In the sole of a toy robot, this small catch stops a roller from turning backward.
- Ratchet: acetal, ten teeth with radial locking faces, tip radius 5.2, root radius 4.3, 3.2 mm wide. Its axle is 8.8 mm from the catch's pivot.
- Pivot: two blind bores of 2.2 mm in the shoe halves, their faces 3.0 mm apart.
- The pivot lies above the axle, 19 degrees up from level in the toe and 40 in the heel. One piece must serve both.
- It must engage without a spring, and come back by itself after the toy has been upside down.
- Load: 14 N from one tooth.
- Needed: 400,000 a year.

With no spring, weight has to start the engagement and the tooth has to finish it. The nose meets the ratchet 42.5 degrees above the line between the centres. The tooth's push there passes 2.1 mm from the pivot, on the side that draws the nose in. Friction works against it on a lever of 5.9 mm, so the catch holds while friction stays below 2.1/5.9 = 0.36. Nylon on acetal, at about 0.2, is well under that. This is for a nose at the root. Just over a tooth's tip, at a radius of 5.2, the levers are 1.0 and 6.2 mm and the limit is only 1.0/6.2 = 0.16. At a radius of 5.0 it is 0.20, so weight must bring the nose more than 0.2 mm below the tip before the tooth can draw it home.

A tail, 4.8 mm long, points the other way. If the toy is upturned, the tail meets the ratchet after about 35 degrees on a tooth's tip, and after 50 at most in a gap. Even then the pawl's centre of gravity is on the ratchet's side of the pivot once the toy stands again, so the pawl cannot fall over and stay there.

The journals are moulded on, 2 mm thick, which saves a pin. Each carries 7 N about 1.7 mm out: 7 × 1.7/0.785 = 15 MPa. The body is 2.6 mm wide and has 0.2 mm of room on each side.

The model, in CadQuery:

```python
"""Pawl. Lies on the ratchet by its weight, and a tooth that turns back draws it in. Its tail keeps it from falling over when the robot is upturned.
Drawn about its pivot, with the ratchet's axle on -X: the line between the centres lies level here, not tilted as in the shoe."""

import math
import cadquery as cq


def polar(centre, radius, degrees):
    return centre[0] + radius * math.cos(math.radians(degrees)), centre[1] + radius * math.sin(math.radians(degrees))


AXLE_D = 2
RATCHET_ROOT = 4.3
PAWL_AT = 8.8
PAWL_WIDTH = 2.6
PAWL_HUB = 1.9
PAWL_TAIL = 4.8
PAWL_BITE = 42.5

arm = [polar((-PAWL_AT, 0), radius, PAWL_BITE + turn) for radius, turn in ((6.6, -1), (RATCHET_ROOT + 0.05, 0), (RATCHET_ROOT + 0.15, -6), (5.9, -28))]
tail = [polar((0, 0), PAWL_TAIL, way) for way in (-115, -100)]

hub = cq.Workplane("XY").cylinder(PAWL_WIDTH, PAWL_HUB)
blade = (
    cq.Workplane("XY")
    .workplane(offset=-PAWL_WIDTH / 2)
    .polyline([(0.5, 1.7), *arm, (-1.3, -0.2), *tail, (0.7, -1.4)])
    .close()
    .extrude(PAWL_WIDTH)
)
pin = cq.Workplane("XY").cylinder(2 * 4.5, AXLE_D / 2).edges("%CIRCLE").chamfer(0.3)

pawl = hub.union(blade).union(pin)

result = pawl
```
